Two uprights in a serving robot's spine need tying together at two heights, and the same ties hold the outer skin and some small devices. From the tie's centre, the uprights' M5 slot nuts lie 80 mm to each side and 28 mm up and down, their outer faces are 90 mm out, and a pin in each upright offers a ledge 40 mm down. The skin's M4 blocks are 40 mm to each side and need 1.3 mm of float; a camera or microphone sits 28 mm up on two M3 screws 45 mm apart, with a USB plug entering from behind, and the lower tie also takes a speaker 12 mm down, on M3 screws 33 mm square, with a 32 mm basket. Indoors, 240 a year.

All the fixings lie in one plane, so a flat blank of 2 mm 5052 aluminium is enough, with no bends. It is 180 mm wide, flush with the uprights, and 80 mm high, so its lower edge stands on the pins and finds its height without measuring.

Four M5 screws in the corners, 160 × 56 mm apart, keep the uprights from shearing past each other. The skin's holes are 6.6 mm for M4 screws, which gives the 1.3 mm of float.

A 24 × 14 mm slot between the upper M3 holes passes the USB plug. The speaker's basket passes a 34 mm hole, with four holes round it for clinch nuts. Only the lower tie uses these, but cutting them in both leaves one part to order and stock.

CAD program (build123d, mm):

```python
"""Cross member. Ties the uprights, and carries the outer skin with the speaker and microphone or the camera. Drawn lying flat: y is up."""

from build123d import *

SENSOR_SCREW = 22.5
SPEAKER_HOLE = 38
SPEAKER_SCREW = 16.5
SHEET = 2  # aluminium
WALL_Y = 90
UPRIGHT = (40, 20)
USB_HOLE = (24, 14)
CROSS_H = 80
CROSS_SCREW = 28
SENSOR_ROW = 28
SPEAKER_ROW = -12
SPINE_BLOCK_Y = 40
SKIN_HOLE = 6.6
CLEAR = {3: 3.4, 4: 4.5, 5: 5.5, 6: 6.6}
CLINCH = {3: (4.2, 6.3, 1.5), 4: (5.4, 7.9, 2), 5: (6.4, 8.7, 2)}  # shank, body, height
UPRIGHT_Y = WALL_Y - UPRIGHT[1] / 2


def grid(middle, x_pitch, y_pitch, x_count=2, y_count=2):
    return [(middle[0] + (i - (x_count - 1) / 2) * x_pitch, middle[1] + (j - (y_count - 1) / 2) * y_pitch) for i in range(x_count) for j in range(y_count)]


SPEAKER_XY = grid((0, SPEAKER_ROW), 2 * SPEAKER_SCREW, 2 * SPEAKER_SCREW)

with BuildPart() as member:
    with BuildSketch():
        RectangleRounded(2 * WALL_Y, CROSS_H, 5)
        holes = ((grid((0, 0), 2 * UPRIGHT_Y, 2 * CROSS_SCREW), CLEAR[5]), (grid((0, 0), 2 * SPINE_BLOCK_Y, 0, 2, 1), SKIN_HOLE),
                 (grid((0, SENSOR_ROW), 2 * SENSOR_SCREW, 0, 2, 1), CLEAR[3]), (SPEAKER_XY, CLINCH[3][0]), ([(0, SPEAKER_ROW)], SPEAKER_HOLE - 4))
        for points, size in holes:
            with Locations(points):
                Circle(size / 2, mode=Mode.SUBTRACT)
        with Locations((0, SENSOR_ROW)):
            SlotOverall(*USB_HOLE, mode=Mode.SUBTRACT)
    extrude(amount=SHEET)

result = member.part
```
